This is the front left corner of a small wheeled table with a drawer. Datum: floor under the outer corner; x along the front, y back, z up.

- Top's underside: z = 704.
- Side apron: shoulder at y = 33; two round-edged tenons, 5.8 thick, 18 long, centred x = 19, z 589–628 and 642–681.
- Rail under the drawer: shoulder at x = 33; twin tenons, same thickness and length, centred y = 12 and 24, z 570.5–583.5.
- Front boards: 8 thick, across the whole face, z 655.5–704.
- Shut drawer front: stops at y = 8; end at x = 10, z 584.5–654.5; 1 mm clearance beside and above, 0.5 below.
- Top rail: 10 high, flush on top; dovetail 18 long, 15.8 wide at its end, 82° flanks, centred y = 20.5.
- Castor socket: 20 square at z = 55, 16 at z = 35, centre 9.95 from both outer faces; screws 2.5 x 10 from the inner sides.

A leaf hangs against the face x = 0 near z = 555. Allow 100 N sideways at the floor. Heated rooms; 40 a year.

Most of the neighbours meet in the leg's head, so I start there. A 33 mm square of mahogany, grain upright, holds 18.5 mm deep mortises and leaves 14.5 mm behind the rail's, but only 6.5 mm behind the apron's, where the front is cut back 8 mm. The apron's mortises start 5.5 mm above the rail's, so they never meet.

With 100 N at the floor along the front, the section at the twin mortises, counted as empty, bends at about 14 MPa. Pushed front to back, the part cut back for the drawer bends at about 20; mahogany breaks near 80.

Only the inner faces taper, from z = 570 to 19.9 mm at the castor's mouth. The outer faces stay straight for the hanging leaf. The tip is 0.1 mm under the socket's size and stands on its floor.

The front is cut back 8 mm for the boards, and lower down for the drawer front, leaving a 9 mm strip of leg beside it. The router cuts the mortises with round ends to suit the tenons, and the dovetail socket runs out in the cutter's round end. The castor's pilots are at z = 48 and 43, so the screws pass each other.

The model, in CadQuery:

```python
"""Front left leg."""

from math import radians, tan
import cadquery as cq

HEIGHT = 720
TOP_T = 16
CORNER_R = 1.5  # corners of the routed recesses
UNDER = HEIGHT - TOP_T
FRAME_W, FRIEZE_Z, LEG, CUP_Z = 408, 570, 33, 55
CUP_MOUTH, CUP_BOTTOM, TIP_L, CUP_PLAY = 20, 16, 20, 0.1  # the castor's square socket; the leg stands on its floor
FOOT, TIP = CUP_MOUTH - CUP_PLAY, CUP_BOTTOM - CUP_PLAY
FRIEZE = UNDER - FRIEZE_Z
RAIL_H = 14
OPENING_H = 71.5
OPENING_Z = FRIEZE_Z + RAIL_H
UPPER_RAIL_Z = OPENING_Z + OPENING_H
APRON_T, LAP = 17, 8  # band, upper rail and drawer front lap over the leg heads
MORTISE_W = 6
MORTISE_DEEP = 18.5
APRON_TENONS = [(22, 55), (75, 108)]  # centres of their round edges, from the apron's lower edge
RAIL_TENON_YS, RAIL_TENON_ZS = (12, 24), (3.5, 10.5)  # twin upright tenons, so that the cheeks are glued to the leg's long grain
TOP_RAIL_H, TIE_W, TIE_L, TIE_ANGLE = 10, 16, 18, 82  # the top rail ties the front legs by a dovetail in each head
TIE_Y, TIE_FLARE = (LAP + LEG) / 2, TIE_L / tan(radians(TIE_ANGLE))
FRONT_W = 388
DRAWER_GAP = 1
CUP_WALL = 1
CUP_SCREW_ZS = (48, 43)  # staggered, so that the two screws pass each other
CUP_SCREW = (2.5, 10, 1.75, 2.8)
TIP_ROOM = 0.5


def block(x, y, z):
    """A box between the two limits given for each axis."""
    return cq.Workplane("XY", origin=(x[0], y[0], z[0])).box(x[1] - x[0], y[1] - y[0], z[1] - z[0], centered=False)


def pilot_depth(screw, through):
    return screw[1] - through + TIP_ROOM


def mortises():
    """Each upright mortise of a leg: the inner face it is in, and its two ends as (from the outer face, height)."""
    upright = lambda face, ats, spans: [(face, (at, FRIEZE_Z + a), (at, FRIEZE_Z + b)) for at in ats for a, b in spans]
    return upright("y", [LEG - APRON_T + MORTISE_W / 2], APRON_TENONS) + upright("x", RAIL_TENON_YS, [RAIL_TENON_ZS])


def cup_holes(middle=0):
    """Where a castor's two screws enter its cup, and the way each head faces."""
    reach = lambda z: CUP_WALL + (CUP_MOUTH - (CUP_MOUTH - CUP_BOTTOM) * (CUP_Z - z) / TIP_L) / 2
    return [((middle + x * reach(z), middle + y * reach(z), z), (x, y, 0)) for (x, y), z in zip(((1, 0), (0, 1)), CUP_SCREW_ZS)]


leg = (
    cq.Workplane("XY", origin=(FOOT / 2, FOOT / 2, CUP_Z - TIP_L))
    .rect(TIP, TIP)
    .workplane(offset=TIP_L)
    .rect(FOOT, FOOT)
    .workplane(offset=FRIEZE_Z - CUP_Z)
    .center((LEG - FOOT) / 2, (LEG - FOOT) / 2)
    .rect(LEG, LEG)
    .loft(ruled=True)
    .union(block((0, LEG), (0, LEG), (FRIEZE_Z, UNDER)))
)

for face, a, b in mortises():
    plane = cq.Workplane("YZ", origin=(LEG, 0, 0)) if face == "x" else cq.Workplane("XZ", origin=(0, LEG, 0))
    leg = leg.cut(
        plane.center(a[0], (a[1] + b[1]) / 2)
        .slot2D(b[1] - a[1] + MORTISE_W, MORTISE_W, 90)
        .extrude(MORTISE_DEEP, both=True)
    )

leg = leg.cut(block((0, LEG), (0, LAP), (UPPER_RAIL_Z, UNDER)))
front_x = (FRAME_W - FRONT_W) / 2 - DRAWER_GAP
leg = leg.cut(
    block((front_x, front_x + LEG), (0, LAP), (OPENING_Z, OPENING_Z + FRIEZE)).edges("|Y").fillet(CORNER_R)
)

# dovetail socket for the top rail, with the cutter's round end
leg = leg.cut(
    cq.Workplane(
        obj=cq.Solid.makeCone(
            TIE_W / 2,
            TIE_W / 2 - TIE_FLARE,
            TIE_L,
            cq.Vector(LEG - TIE_L, TIE_Y, UNDER - TOP_RAIL_H),
            cq.Vector(1, 0, 0),
        )
    )
)
leg = leg.cut(
    cq.Workplane("XY", origin=(LEG, TIE_Y, UNDER))
    .polyline([
        (-TIE_L, -TIE_W / 2),
        (0, -TIE_W / 2 + TIE_FLARE),
        (0, TIE_W / 2 - TIE_FLARE),
        (-TIE_L, TIE_W / 2),
    ])
    .close()
    .extrude(-TOP_RAIL_H)
)

for point, normal in cup_holes(FOOT / 2):
    leg = leg.cut(
        cq.Workplane(cq.Plane(origin=point, xDir=(0, 0, 1), normal=normal))
        .circle(CUP_SCREW[2] / 2)
        .extrude(-pilot_depth(CUP_SCREW, 0))
    )

result = leg
```
